The toy's speaker lies face down in a ring-shaped seat in the chest. Something has to keep it there without a rattle, also when the toy falls; count on 6 N for the 6 g speaker, about 100 g of shock.

Take the centre of the magnet's back face as datum, z pointing away from the speaker.
- The magnet is 14 mm across.
- Two screw bosses, 4.2 mm wide, stand at x ±19.8 mm. Their ends are level with the magnet's back, z 0. They take 2 mm screws with heads 3.8 mm wide and 1.7 mm high.
- Solder tags with leads lie beside the magnet, from y −8.3 to −10.7 mm, below z 0.
- Solder tails of a circuit board begin at z 4 mm.

Yearly need: 200,000.

A strap across the magnet is enough, because the seat already holds the speaker's rim. I mould it in ABS; it is non-magnetic and can't short the board's solder tails.

Magnet and bosses end at the same height, so nothing would press on the magnet under a strap that is flat underneath: with ±0.2 mm on the speaker's depth and ±0.1 mm on the bosses, the gap can reach 0.3 mm, and the speaker rattles. So the strap has a foot 0.5 mm high round each screw hole on the underside, as wide as the boss, and a self-adhesive pad of soft open-cell foam under the disc, 10 mm across and 1 mm thick. The feet make room for the pad: the gap is 0.2 to 0.8 mm, so even the widest squeezes the foam by 0.2 mm, and the narrowest doesn't crush it flat. The feet lie right under the screw heads, so the screws don't bow the strap. The strap is 1.6 mm thick and 6.4 mm wide, with an 11 mm disc in the middle to spread the load on the magnet. The disc ends 2.8 mm short of the solder tags.

A rib 1.2 mm wide and 1.2 mm high runs along the back. It raises the section's stiffness from 2.2 to 4.8 mm⁴ and stops short of the screw heads. With the feet, the rib tops out at 3.3 mm and the heads at 3.8, both under the 4 mm limit. At 6 N the strap sees about 16 MPa beside the disc.

The part in build123d (millimetres), without its foam pad:

```python
"""Speaker clamp. A ribbed strap across the magnet, on two feet that make room for a foam pad."""

from build123d import *

THIN = 1.6  # the strap's thickness
SMALL = 2.0
SPEAKER_SCREW_X = 19.8
CLAMP_R = 5.5
FOOT_D = 4.2  # as wide as the bosses
FOOT = 0.5  # height; a foam pad, 10 across and 1 thick, is squeezed between disc and magnet


def level(z):
    return Plane.XY.offset(z)


with BuildPart() as clamp:
    with BuildSketch(level(FOOT)):
        SlotCenterToCenter(2 * SPEAKER_SCREW_X, 6.4)
        Circle(CLAMP_R)
    extrude(amount=THIN)
    with BuildSketch(level(FOOT + THIN)):
        SlotOverall(2 * SPEAKER_SCREW_X - 7, 1.2)
    extrude(amount=1.2)
    with BuildSketch():  # feet, on the bosses
        with Locations((SPEAKER_SCREW_X, 0), (-SPEAKER_SCREW_X, 0)):
            Circle(FOOT_D / 2)
    extrude(amount=FOOT)
    with Locations((SPEAKER_SCREW_X, 0, FOOT + THIN), (-SPEAKER_SCREW_X, 0, FOOT + THIN)):
        Hole(SMALL / 2 + 0.15)

result = clamp.part
```
